A frame runs round the top edge of a mobile robot's cabinet, and this piece is its rear right quarter, 12 a year. Heights count from the cabinet's top, x forward from its centre. It starts at x −160, where a straight trim piece joins it, follows the side at y −270, rounds a 90 mm corner and ends on the centre line of the rear face, at x −520. Inside it lies a level top cover, a 4 mm sheet with its edge 18.3 mm in from the outer faces. Below hangs a removable hood of 3 mm sheet, flush with those faces, its upper edge at −21 mm. The hood slides on horizontally from behind. Disinfectant running off the top must not get in behind it.

The piece must hold one sheet, guide another and turn a corner, all in one section. Nylon powder printing makes such a section without supports or tooling. The PA12 is then filled and painted.

The band is 20 mm high with a crowned bevel. Inside, a 10 mm ledge lies 4 mm down, so the bonded cover finishes flush.

Underneath, a 4 mm groove takes the hood's 3 mm edge with 0.5 mm of play each side. Its inner lip is 12 mm deep and its outer lip 6 mm. Round the rear a 6 mm outer lip would block the hood as it slides in. There it shrinks to a 0.5 mm drip edge, which clears the hood by 0.5 mm, and it grows back to full depth over 40 mm along the side.

The drip edge alone wouldn't keep the liquid out. A drop hangs 2 to 3 mm deep, so it can bridge the 0.5 mm gap and creep over the hood's edge. So a self-adhesive strip of soft closed-cell EPDM foam, 3 mm wide and 2 mm thick, is stuck to the groove's roof from the centre line to x −390, where the outer lip has its full depth again. It lies against the inner lip, which backs it as the hood slides in, and the hood's upper edge squeezes it to 1 mm. It goes on after painting, once the trim is bonded to the cover. One length of 720 mm runs on round the left quarter, this piece's mirror image, so there is no joint at the centre line. The strip is bought, and the model below shows only the printed piece.

Before the hood is on, the strip hangs 1 mm below the height of its edge, and a square edge would catch it. The hood's designer is asked to round the inner corner of that edge to 1.5 mm round the rear. The hood's screw holes have 1 mm of play each way, so the hood is set 0.5 mm below the drip edge before its screws are tightened.

The part in CadQuery (millimetres):

```python
"""Rear trim near, on the cabinet's right side. z counts up from the floor, so the cabinet's top lies at z = 844."""

import cadquery as cq

HALF_WIDTH = 270
WALL = 3  # of the hood's sheet
BODY_REAR = -520
REAR_R = 90
DECK = 844
DECK_T = 4
TRIM_W, TRIM_H, TRIM_LAP, TRIM_SPLIT, TRIM_OUT = 18, 20, 10, (-160, 200), 2.5
GROOVE_LIPS = (6, 12)
GROOVE_PLAY = 0.5
DRIP_EDGE, DRIP_RAMP = 0.5, 40  # what is left of the outer lip round the rear, and its run-out


def round_the_rear(section, start):
    """A section in (inset, z), run from x = start on the near side round the rear corner to the centre line."""
    x, y = BODY_REAR + REAR_R, REAR_R - HALF_WIDTH
    near_side = cq.Workplane("YZ", origin=(x, -HALF_WIDTH, 0))
    side = near_side.placeSketch(section).extrude(start - x)
    corner = near_side.placeSketch(section).revolve(90, (REAR_R, 0, 0), (REAR_R, -1, 0))
    rear = cq.Workplane("XZ", origin=(BODY_REAR, 0, 0)).placeSketch(section).extrude(-y)
    return side.union(corner).union(rear)


def trim_section(top):
    """The trim band's section in (inset, height): a crowned bevel, a ledge for the top cover and a groove for the hood's edge."""
    low, (outer, inner), behind = top - TRIM_H, GROOVE_LIPS, WALL + GROOVE_PLAY
    crown = (TRIM_W * 0.2, top - TRIM_H * 0.45)
    corners = [
        (-TRIM_OUT, low),
        crown,
        (TRIM_W - 2, top),
        (TRIM_W, top),
        (TRIM_W, top - DECK_T),
        (TRIM_W + TRIM_LAP, top - DECK_T),
        (TRIM_W + TRIM_LAP, top - 2 * DECK_T),
        (TRIM_W, top - 2 * DECK_T),
        (3 * WALL, low),
        # inner lip, with a lead-in chamfer
        (behind + WALL, low - inner),
        (behind + 2, low - inner),
        (behind, low - inner + 2),
        (behind, low),
        # outer lip, with a lead-in chamfer
        (-GROOVE_PLAY, low),
        (-GROOVE_PLAY, low - outer + 0.8),
        (-GROOVE_PLAY - 0.8, low - outer),
        (-TRIM_OUT, low - outer),
    ]
    return (
        cq.Sketch()
        .polygon([*corners, corners[0]])
        .vertices(cq.selectors.NearestToPointSelector((*crown, 0)))
        .fillet(20)
    )


def lip_relief(*corners):
    """What is left off the trim's outer lip: all that lies under a line, seen from the side."""
    bottom = DECK - 3 * TRIM_H
    out = -2 * TRIM_OUT
    band = cq.Sketch().polygon([(out, bottom), (0, bottom), (0, DECK), (out, DECK), (out, bottom)])
    side_view = (
        cq.Workplane("XZ")
        .polyline([*corners, (corners[-1][0], bottom), (corners[0][0], bottom)])
        .close()
        .extrude(HALF_WIDTH + 20, both=True)
    )
    return round_the_rear(band, corners[-1][0]).intersect(side_view)


def make_rear_trim_near():
    """Round the rear the outer lip is only a drip edge, so that the hood slides in under it. A bought foam strip, not drawn, seals the groove's roof there."""
    low, corner = DECK - TRIM_H, BODY_REAR + REAR_R
    relief = lip_relief(
        (BODY_REAR - 10, low - DRIP_EDGE),
        (corner, low - DRIP_EDGE),
        (corner + DRIP_RAMP, low - GROOVE_LIPS[0]),
    )
    return round_the_rear(trim_section(DECK), TRIM_SPLIT[0]).cut(relief)


result = make_rear_trim_near()
```
